Two matched angular-contact bearings, 15 × 32 × 9 mm, hold the drive end of a ball screw in a 32 mm bore. A ring 20 mm across and 2 mm wide keeps their inner rings apart; this part does the same for the outer rings, and must not disturb the preload for which the pair was matched. It stands still while the inner parts turn, and passes on up to 4.1 kN of thrust. The yearly need is 400.

The preload depends on the difference between two widths, not on either width alone. This ring is therefore 2 mm wide like the inner one, and both are ground together so that they match.

It is turned from stainless steel 303 before grinding. The outside is 31.8 mm, which drops freely into the 32 mm bore. The 26 mm hole leaves 3 mm all round to the turning inner ring, yet keeps a broad face: π/4 × (31.8² − 26²) = 263 mm². At 4.1 kN that is 16 N/mm², so the ring hardly shortens under load.

The part in FreeCAD (millimetres):

```python
"""Outer spacer."""

import FreeCAD as App
import Part
from FreeCAD import Vector

SCREW_HOLE = 24
BEARING_D = 32
SPACER_T = 2

OUTER_SPACER_D = BEARING_D - 0.2
OUTER_SPACER_BORE = SCREW_HOLE + 2
bore = OUTER_SPACER_BORE
d = OUTER_SPACER_D
width = SPACER_T

spacer = Part.makeCylinder(d / 2, width)
result = spacer.cut(Part.makeCylinder(bore / 2, width + 2, Vector(0, 0, -1)))

Part.show(result)
```
